A tiny camera, 0.9 g, lies loose above the main board of a quadcopter, and something must keep it pushed up against three fixed ribs over it. That is this part's whole job.

Take the board's top as zero height and the camera's back as zero length, in mm. The camera's flat underside is at 1.5, 7.2 wide, and runs forward 6.1. Its lens reaches on to 12.5, so its weight centres about 7 forward. The ribs bear on its top from 0.4 forward. Behind the camera its ribbon bends down to the board, so keep forward of zero. Six pin ends stand 0.3 out of the board, their near edges 3.7 forward.

Hard landings reach ten times the craft's weight. The camera must come out for repair, and the part should stay on the board when it does. Board and rib heights vary by a few tenths. 15,000 a year.

The gap is 1.5 mm and varies by a few tenths, so a hard block would either rattle or strain the camera. Foam takes up the difference. I cut it 2 mm thick: the camera squeezes it by 0.5, a quarter of its height, and some squeeze remains when the gap is at its widest.

The pad is 7 mm wide, to use nearly all of the flat underside, and 3 mm long, which fits between the ribbon and the pin ends. With corners of 1 mm radius it has 20 mm² of face. At ten times its weight the camera pushes down with 0.09 N, but about 7 mm forward, while the pad's middle is only 1.8 forward. The lens would tip down about the ribs' rear contact, 0.4 forward, unless the pad pushes up with 0.09 × 6.6 / 1.4 = 0.42 N, or 21 kPa on that area. With the gap 0.3 wider only 0.2 of squeeze is left, so the foam must give more than this at a tenth squeeze. That calls for a firm grade, not a soft one.

It is die-cut from foam tape with adhesive below only. It stays on the board, and the camera lifts off freely.

The model, in FreeCAD:

```python
"""Camera pad, drawn about its own middle, which lies 1.8 forward of the camera's back; z = 0 is the board's top."""

import FreeCAD as App
import Part
from FreeCAD import Vector

CAMERA_PAD = (7, 3, 2)
FOAM_R = 1
size = CAMERA_PAD

pad = Part.makeBox(size[0], size[1], size[2], Vector(-size[0] / 2, -size[1] / 2, 0))
corners = [
    e for e in pad.Edges
    if e.BoundBox.ZLength > size[2] / 2
]
result = pad.makeFillet(FOAM_R, corners)

Part.show(result)
```
